A small single-phase fan motor has a four-tooth stator inside a four-pole ring magnet, which is 57.2 mm in bore and gives about 0.27 T. This sheet is repeated to build the 14 mm high core. The core is glued on a 24 mm tube, and each tooth gets 190 turns of 0.3 mm wire, wound in place over a plastic liner about 1 mm thick. The motor runs at 4,100 rpm, always has to start in the same direction, and needs a running gap of at least 0.5 mm to the magnet. The sheets must hold together as a stack before gluing. With 27 in each motor, under a separate end sheet, 1,350,000 are needed a year.

Over a million sheets a year call for a progressive die. Four poles at 4,100 rpm mean only 137 Hz in the iron, so 0.5 mm electrical steel M400-50A is thin enough.

The rim's radius is 28 mm, which leaves 0.6 mm to the magnet. Along each shoe it falls to 27.4 mm, so the gap grows to 1.2 mm on one side. The magnet then parks off the dead point, and the motor starts one way.

The teeth are 9 mm wide: a pole's 44 mm of rim at 0.27 T gives at most 0.27 × 44 / 9 = 1.3 T in the tooth. The yoke carries half of that flux and is half as wide, about 4.5 mm. The slots open by 3 mm for winding and have 0.8 mm corners. The 24.05 mm bore leaves a film of glue on the tube.

One 2 mm peg in each tooth, half-sheared by 0.25 mm, locks into the next sheet.

CAD program (CadQuery, mm):

```python
"""Lamination. Half-sheared pegs lock each sheet into the next."""

import math
import cadquery as cq

TUBE_D = 24
POLES = 4
SHEET_T = 0.5
STATOR_R = 28
SHOE_R = 25
YOKE_R = 16.5
TOOTH_W = 9
SLOT_MOUTH = 3
SHOE_TAPER = 0.6
STATOR_BORE, LOCK_X, LOCK_D, LOCK_H = TUBE_D + 0.05, 20.5, 2, 0.25
PIN_ANGLES = [360 / POLES * (k + 0.5) for k in range(POLES)]


def polar(r, angle):
    return (r * math.cos(math.radians(angle)), r * math.sin(math.radians(angle)))


def slot(corner=0.8):
    """The winding slot between the teeth on +x and +y."""
    quadrant = (
        cq.Workplane("XY", origin=(TOOTH_W / 2, TOOTH_W / 2, 0))
        .rect(SHOE_R, SHOE_R, centered=False)
        .extrude(SHEET_T)
    )
    return (
        cq.Workplane("XY")
        .circle(SHOE_R)
        .circle(YOKE_R)
        .extrude(SHEET_T)
        .intersect(quadrant)
        .edges("|Z")
        .fillet(corner)
    )


def shoes():
    """The stator's rim: each shoe falls away to one side, so that the rotor parks where it can start."""
    rim = cq.Workplane("XY").moveTo(*polar(STATOR_R - SHOE_TAPER, PIN_ANGLES[0]))
    for a in PIN_ANGLES:
        rim = rim.threePointArc(
            polar(STATOR_R - SHOE_TAPER / 3, a + 180 / POLES),
            polar(STATOR_R, a + 360 / POLES),
        ).lineTo(*polar(STATOR_R - SHOE_TAPER, a + 360 / POLES))
    return rim.close().extrude(SHEET_T)


def core_sheet():
    """One sheet of the four-tooth stator core."""
    sheet = shoes().cut(cq.Workplane("XY").circle(STATOR_BORE / 2).extrude(SHEET_T))
    winding_slot = slot()
    for k in range(POLES):
        sheet = sheet.cut(winding_slot.rotate((0, 0, 0), (0, 0, 1), 360 / POLES * k))
    mouths = (
        cq.Workplane("XY")
        .polarArray(SHOE_R, PIN_ANGLES[0], 360, POLES)
        .rect(8, SLOT_MOUTH)
        .extrude(SHEET_T)
    )
    return sheet.cut(mouths)


locks = cq.Workplane("XY").polarArray(LOCK_X, 0, 360, POLES).circle(LOCK_D / 2)

result = (
    core_sheet()
    .union(locks.extrude(SHEET_T + LOCK_H, combine=False))
    .cut(
        cq.Workplane("XY")
        .polarArray(LOCK_X, 0, 360, POLES)
        .circle(LOCK_D / 2)
        .extrude(LOCK_H)
    )
)
```
